Inside a floor scrubber's squeegee beam, this part carries two 4 mm rubber blades and lets a driver change them without tools. Datum is the suction hole in the beam's underside, 78 mm above the floor. The rear blade's inner face follows a 752 mm radius centred 730 mm ahead; the front blade's inner face follows 810 mm, centred 832 mm ahead. Steel walls back the rear blade to 49.7° each side and the front one to 44°. Each blade has four 6 mm holes, 66 mm above the floor: at 12° and 43° each side behind, at 17° and 31° in front. Four M8 hand knobs with 25 mm studs pass through 9 mm holes in the 4 mm steel beam on a 738 mm radius about the rear centre, at 24° and 38.5° each side. Dirty water is drawn up through the part. 400 a year.

The two blade faces already draw the shape: a crescent, 44 mm deep in the middle and about 12 mm at the tips. I rout it from 25 mm HDPE plate, which needs no mould at this volume. Detergent does not dissolve HDPE, but it can crack ordinary grades that stay under tension, as round the pressed pegs, so the plate is to be PE 100, a pipe grade that resists this.

Each blade hangs on four pegs, pressed into 5.95 mm sockets 8 mm deep. With 12 mm pegs, 4 mm stands out, the blade's own thickness, so the beam's wall keeps the rubber from slipping off. The holder ends at 49.2°, just inside the rear wall.

Four holes are tapped M8 right through. The knobs' studs engage over 21 mm, a long thread because the plastic is soft, and draw the loaded holder up against the beam. Unscrewing them drops holder and blades together.

Through round 9 mm holes, the knobs would fit only near the temperature at which the holder was routed. HDPE grows and shrinks about 0.13 mm per metre and kelvin more than the steel beam, and the outer knobs stand 487 mm from the middle. In a store 15 K colder their threads lie 0.95 mm off, and such holes allow 0.5 mm. So the beam's designer is asked to turn its four holes into slots 9 mm wide and 12 mm long, along the curve. These allow 2 mm, enough for 20 K either way (1.3 mm). Across the slots the threads then move 0.4 mm, within the 0.5 mm that is free there.

A 32 mm hole in the middle passes the water and leaves 6 mm of plastic before and behind it.

The part in CadQuery (millimetres):

```python
"""Blade holder. A crescent that carries both blades on pegs and draws them up into the beam.

The origin is on the floor at the centre of the rear blade's curve, 730 mm ahead of the suction hole; x runs forward, z up.
"""

import math
import cadquery as cq

BEAM_X = 325
BEAM_Z = 78
REAR_R = 752
REAR_ARC = 49.7
FORE_X = 427
FORE_R = 810
HOLDER_T = 25
REAR_PEGS, FORE_PEGS, PEG_Z, PEG_SEAT = (-43, -12, 12, 43), (-31, -17, 17, 31), 66, 5.95
SPIGOT_R = 730
KNOB_R = 738
KNOBS = (-38.5, -24, 24, 38.5)


def sin(degrees):
    return math.sin(math.radians(degrees))


def cos(degrees):
    return math.cos(math.radians(degrees))


def polar(radius, degrees, x=0, y=0):
    return x + radius * cos(degrees), y + radius * sin(degrees)


def socket(radius, angle, way, x=0):
    """A peg's hole, 8 deep, in a face that looks away from the centre of its curve (way 1) or toward it (way -1)."""
    start = polar(radius + 0.5 * way, 180 - angle, x)
    inward = polar(-way, 180 - angle)
    return cq.Solid.makeCylinder(PEG_SEAT / 2, 8.5, cq.Vector(*start, PEG_Z), cq.Vector(*inward, 0))


fore, foot = FORE_X - BEAM_X, BEAM_Z - HOLDER_T
half = REAR_ARC - 0.5

fore_curve = cq.Workplane("XY", origin=(fore, 0, 0)).circle(FORE_R).extrude(BEAM_Z)

result = (
    cq.Workplane("XY", origin=(0, 0, foot))
    .lineTo(*polar(REAR_R, 180 - half))
    .threePointArc((-REAR_R, 0), polar(REAR_R, 180 + half))
    .close()
    .extrude(HOLDER_T)
    .cut(fore_curve)
    .copyWorkplane(cq.Workplane("XY", origin=(0, 0, BEAM_Z)))
    .pushPoints([(-SPIGOT_R, 0)])
    .hole(32)
    .copyWorkplane(cq.Workplane("XY", origin=(0, 0, BEAM_Z)))
    .pushPoints([polar(KNOB_R, 180 - angle) for angle in KNOBS])
    .hole(8)
)

for angle in REAR_PEGS:
    result = result.cut(cq.Workplane(obj=socket(REAR_R, angle, 1)))
for angle in FORE_PEGS:
    result = result.cut(cq.Workplane(obj=socket(FORE_R, angle, -1, fore)))
```
